Each of a drone's two rear motor pods carries a position lamp that must be seen from below and from the side; 100,000 lenses are needed a year. Measured from the pod's underside on its axis, the floor is 1.2 mm thick with a 20.2 mm hole, and the pod's outer wall, 13.2 mm in radius, has a window 17 mm wide up to z 7.8 on the +x side. The lens also holds the lamp board, 10 x 15.2 x 0.8 mm, by its two 1.5 mm holes at (1.5, ±5.5), with the LEDs facing down; gears turn above z 7 inside the pod.

Two directions of light from one board suggest one piece with two faces: a round lens in the floor, and a tab that stands up in the side window. Milky polycarbonate spreads the light of the two LEDs and takes the knocks of a landing.

The disc is 20 mm wide, at least 0.1 mm clear of its hole all round. A flange of 22 mm lies on the floor inside, so the lens cannot drop out, and gives the glue its seat. The tab is about 1.2 mm thick, follows the pod's curve and rises to z 7.7 at the outer wall, clear of the gears.

Two posts carry the board at z 3, which leaves 2.7 mm below it for the LEDs and for their light to spread. Their 1.4 mm pegs pass the board's holes and stand out 0.4 mm, enough for a drop of glue. Nothing is undercut: the core, which forms the inside, draws upward, and the mould parts under the flange, where the line is hidden. Straight posts, pegs and edges of disc and flange would drag along the steel over their whole height as the mould opens. So they have 1 degree of draft, at most 0.05 mm a side, the disc narrowing downward and the rest upward.

The part in CadQuery (millimetres):

```python
"""Pod lens."""

import math
import cadquery as cq

WALL, THIN = 1.2, 1.0  # the pod's floor and wall; the lens's flange
DRAFT = 1.0
SEAM = 0.1
PEG = 1.5
POD_R = 13.2
LENS_D, LENS_TAB, LENS_PEG, POD_LAMP_Z = 20, (8.4, 7.7), (1.5, 5.5), 3


def lean(height, draft=DRAFT):
    return abs(height) * math.tan(math.radians(draft))


def turned(profile):
    """A solid of revolution: (radius, z) about Z."""
    return cq.Workplane("XZ").polyline(profile).close().revolve(360, (0, 0), (0, 1))


def lens_tab():
    half, top = LENS_TAB
    return (
        cq.Workplane("YZ", origin=(6, 0, 0))
        .polyline([(-half, 0), (half, 0), (half - 0.3, top), (0.3 - half, top)])
        .close()
        .extrude(14)
        .edges("|X")
        .edges(">Z")
        .fillet(1.2)
    )


r = LENS_D / 2
# the mould parts under the flange, and the edges of disc and flange narrow away from there
lens = turned([
    (0, -0.7), (1.3, -0.7), (1.6, -1.1), (r - 0.7, -1), (r - lean(WALL + 0.4), -0.4), (r, WALL),
    (r + 1, WALL), (r + 1 - lean(THIN), WALL + THIN), (r - 1.2, WALL + THIN), (r - 1.3, 0.3), (0, 0.3),
])
# the tab that lights the pod's outer side
tab = turned([
    (r + 0.5, WALL), (POD_R - 0.04, WALL), (POD_R - 0.18, 9), (POD_R - WALL - 0.1, 9),
    (POD_R - WALL - 0.2, WALL + THIN), (r + 0.5, WALL + THIN),
]).intersect(lens_tab())
lens = lens.union(tab)

x, y = LENS_PEG
boss_r, pin_r, pin_h = 2.6 / 2, (PEG - SEAM) / 2, 1.2
peg = turned([
    (0, 0), (boss_r, 0), (boss_r - lean(POD_LAMP_Z), POD_LAMP_Z), (pin_r, POD_LAMP_Z),
    (pin_r - lean(pin_h), POD_LAMP_Z + pin_h), (0, POD_LAMP_Z + pin_h),
])
for s in (1, -1):
    lens = lens.union(peg.translate((x, s * y, 0)))

result = lens
```
